Upper outer wall of a robot vacuum's emptying station, round the dust bag.

Datum: station's centre on the floor; y to the front; mm.
- It stands at z 180 on the lower shell: 256 × 207, bowed sides, corners of radius 60, leaning in 0.6° upward. A spigot rises 5 there, 2.6 inside the outline.
- Bag chamber: a flange bears down at z 330, its edge 5.1 inside that outline, but cut back in front to y 89.4 over a width of 64.2, to leave room for fingers; below it the tub lies 19.2 inside.
- Lid: 5.0 inside the outline, from z 338.5. The rim ends at z 340. In front, a lip on the lid, 63.4 wide, fills the rim from z 335 up; fingers must get under it. The tub's wall is at y 84.5.
- Display housing in front: screws at (±60, z 280), heads on flats at y 96; plug opening 16 × 12 at z 274.
- Mains inside: V0 required.
- 60,000 a year.

This is a visible wall near mains parts, so it is injection moulded in V0 ABS, 2.5 mm thick, with the 0.6° lean of the lower shell serving as draft.

The chamber's flange needs something to bear on. A ledge 2.5 mm thick runs round the inside, its top at z 330, with an opening wide enough for the tub. The flange presses on it and clamps the shell on to the lower one, so the shell needs no screws of its own.

Above z 335 the rim is bevelled inward. Its inner edge leaves 0.3 mm round the lid.

In front, a hollow 64 mm wide interrupts the rim. It goes about 13 mm back from the wall's face and down to z 316, which gives fingertips 19 mm under the lid's lip. It has its own wall behind, which clears the tub by 2.5 mm.

The wall is bowed where the display's screws go through, so two small pads give their heads flat seats.

The part in CadQuery (millimetres):

```python
"""Upper shell."""

from math import atan2, cos, degrees, hypot, radians, sin, tan
import cadquery as cq


def both(*points):
    """Each point, and its twin on the left."""
    return [(s * x, y) for x, y in points for s in (1, -1)]


def polar(r, angle, about=(0, 0)):
    return about[0] + r * cos(radians(angle)), about[1] + r * sin(radians(angle))


DRAFT = 0.6
SLOPE = tan(radians(DRAFT))
CLEAR = 3.2
ST_W = 260
ST_D = 211
ST_CORNER = 62
ST_SIDE_R = 375
ST_FRONT_R = 600
ST_CORNER_AT = (65.5, 39.5)
LID_EDGE = 6.8
ST_WALL = 2.5
ST_SOLE = 4.5
ST_SEAM = 180
ST_LEDGE = 330
ST_RIM = 340
SCOOP_W, SCOOP_DEPTH, SCOOP_FOOT, ST_SHOULDER = 64, 16, 316, ST_RIM - 5
BEZEL_Z = 280
BEZEL_SCREW_X = 60
BEZEL_SEAT = 96
DISPLAY_SOCKET_Z = BEZEL_Z - 6
ST_COVE = ST_WALL / 2


def plan(z, inset=0):
    """The station's outline: four corners between bowed sides."""
    x, y = ST_CORNER_AT
    side_at, front_at = ST_W / 2 - ST_SIDE_R, ST_D / 2 - ST_FRONT_R  # centres of the bows
    side, front = degrees(atan2(y, x - side_at)), degrees(atan2(y - front_at, x))
    r = ST_CORNER - inset
    (ax, ay), (mx, my), (bx, by) = [polar(r, turn, ST_CORNER_AT) for turn in (side, (side + front) / 2, front)]
    # the bows run tangent into the corners
    side_x = side_at + hypot(x - side_at, y) + r
    front_y = front_at + hypot(x, y - front_at) + r
    return (
        cq.Workplane("XY", origin=(0, 0, z))
        .moveTo(ax, -ay)
        .threePointArc((side_x, 0), (ax, ay))
        .threePointArc((mx, my), (bx, by))
        .threePointArc((0, front_y), (-bx, by))
        .threePointArc((-mx, my), (-ax, ay))
        .threePointArc((-side_x, 0), (-ax, -ay))
        .threePointArc((-mx, -my), (-bx, -by))
        .threePointArc((0, -front_y), (bx, -by))
        .threePointArc((mx, -my), (ax, -ay))
        .close()
        .val()
    )


def prism(inset, z0, z1, slope=SLOPE):
    """A solid with the outline's size at z0, growing thinner toward z1."""
    end = inset + slope * abs(z1 - z0)
    return cq.Workplane(obj=cq.Solid.makeLoft([plan(z0, inset), plan(z1, end)], True))


def lean(z):
    """How far the station's wall has drawn in at a height."""
    return SLOPE * (z - ST_SOLE)


def scoop(z0, z1, grow=0):
    """A hollow in the front, in which the fingers get under the lid's edge."""
    y0, y1 = ST_D / 2 - SCOOP_DEPTH - grow, ST_D / 2 + 30
    outline = cq.Sketch().rect(SCOOP_W + 2 * grow, y1 - y0).vertices().fillet(10 + grow)
    return (
        cq.Workplane("XY", origin=(0, (y0 + y1) / 2, z0))
        .placeSketch(outline)
        .extrude(z1 - z0, taper=DRAFT)
    )


def bevelled_rim():
    run = LID_EDGE - 1.1 - lean(ST_SHOULDER)
    return prism(lean(ST_SHOULDER), ST_SHOULDER, ST_RIM, run / (ST_RIM - ST_SHOULDER))


def bezel_holes():
    """For the bezel's screws and the display's socket."""
    depth = 12
    y = ST_D / 2 - depth
    screws = (
        cq.Workplane("XZ", origin=(0, y, 0))
        .pushPoints(both((BEZEL_SCREW_X, BEZEL_Z)))
        .circle(CLEAR / 2)
        .extrude(-depth)
    )
    socket = (
        cq.Workplane("XZ", origin=(0, y, DISPLAY_SOCKET_Z))
        .rect(16, 12)
        .extrude(-depth)
        .edges("|Y")
        .fillet(2)
    )
    return screws.union(socket)


def make_upper_shell():
    room = prism(lean(ST_SEAM) + ST_WALL, ST_SEAM, ST_LEDGE - ST_WALL).faces(">Z").edges().fillet(ST_COVE)
    recess = prism(LID_EDGE - 0.3, ST_RIM, ST_LEDGE).faces("<Z").edges().fillet(ST_COVE)
    scoop_wall = scoop(ST_LEDGE, SCOOP_FOOT - ST_WALL, ST_WALL).intersect(
        prism(4.2, ST_LEDGE, SCOOP_FOOT - ST_WALL)
    )
    # flat seats for the bezel's screws
    seats = (
        cq.Workplane("XY", origin=(0, 0, ST_LEDGE - 1))
        .pushPoints(both((BEZEL_SCREW_X, BEZEL_SEAT + 1)))
        .rect(8, 3)
        .extrude(BEZEL_Z - 4 - (ST_LEDGE - 1), taper=DRAFT)
    )
    return (
        prism(lean(ST_SEAM), ST_SEAM, ST_SHOULDER)
        .union(bevelled_rim())
        .cut(room)
        .cut(recess)
        .cut(prism(14, ST_LEDGE - ST_WALL, ST_LEDGE, 0))
        .union(scoop_wall)
        .cut(scoop(ST_RIM, SCOOP_FOOT))
        .union(seats)
        .cut(bezel_holes())
    )


result = make_upper_shell()
```
